It anchors the rear of a patient's handle, a 19.05 mm tube running fore and aft, to a 12.7 mm side plate whose inner face lies 4.3 mm outboard of the tube's axis and whose top edge is 22 mm below it. The plate has M5 threads 44 and 70 mm below the axis, a shaft housing begins 16 mm behind the post's middle, and a 6 mm pin must cross post and tube, tilted 15° from level with its outboard end low. When 700 N press on the grip, 320 mm ahead of the front support and with 178 mm between supports, the tube pulls up here with 1.26 kN and twists with about 10 N m; 60 are needed a year.

The pull is upward and nearly in line with the plate, so a plain upright foot under an eye is enough. The foot is 14.3 mm thick and lies flat on the plate's inner face. Two M5 hold it by friction, about 2 x 6 kN x 0.15 = 1.8 kN against 1.26 kN.

The eye has a radius of 16 mm. It overhangs the plate's top edge with 6 mm to spare, and its 19.2 mm bore lets the tube slide in. The cross hole for the 6 mm pin takes the twist, and a set screw from above takes up the play.

At 24 mm front to back, the post stays 4 mm clear of the shaft housing. Through the upper screw hole the foot has 264 mm²; pull and twist together load it to about 26 MPa, little for 6061. At 60 a year it is milled from 6061 bar, mainly from one side, as outline and eye share a direction.

The part in CadQuery (millimetres):

```python
"""Rear post."""

import cadquery as cq

PLATE_T = 12.7
CLEAR = {3: 3.4, 4: 4.5, 5: 5.5, 6: 6.6, 8: 9}
LEG_X = 231
ARM_SEAT = -6
SIDE_X = LEG_X + ARM_SEAT - PLATE_T
HANDLE_X = 208
HANDLE_D = 19.05
HANDLE_SPLAY = 15
HANDLE_PIN_D = 6
POST_R = 16
POST_T = 24
REAR_POST_BOLTS = (-44, -70)


def post_eye():
    """The bore for the handle and its set screw."""
    bore = cq.Workplane("XZ").circle((HANDLE_D + 0.15) / 2).extrude(POST_T / 2, both=True)
    set_screw = cq.Workplane("XY").circle(6 / 2).extrude(POST_R)
    return bore.union(set_screw)


seat = SIDE_X - HANDLE_X
eye = cq.Workplane("XZ").circle(POST_R).extrude(POST_T / 2, both=True)
part = (
    cq.Workplane("XZ")
    .moveTo(-10, -80)
    .rect(seat + 10, 80, centered=False)
    .extrude(POST_T / 2, both=True)
    .edges("|Y and <X and <Z")
    .fillet(3)
    .union(eye)
    .edges("|Y")
    .edges(cq.selectors.BoxSelector((-POST_R, -1, -POST_R), (POST_R, 1, -1)))
    .fillet(3.5)
)

pin = (
    cq.Workplane("YZ")
    .circle(HANDLE_PIN_D / 2)
    .extrude(POST_R, both=True)
    .rotate((0, 0, 0), (0, 1, 0), HANDLE_SPLAY)
)
bolts = (
    cq.Workplane("YZ", origin=(seat, 0, 0))
    .pushPoints([(0, z) for z in REAR_POST_BOLTS])
    .circle(CLEAR[5] / 2)
    .extrude(-20)
)

result = part.cut(post_eye()).cut(pin).cut(bolts)
```
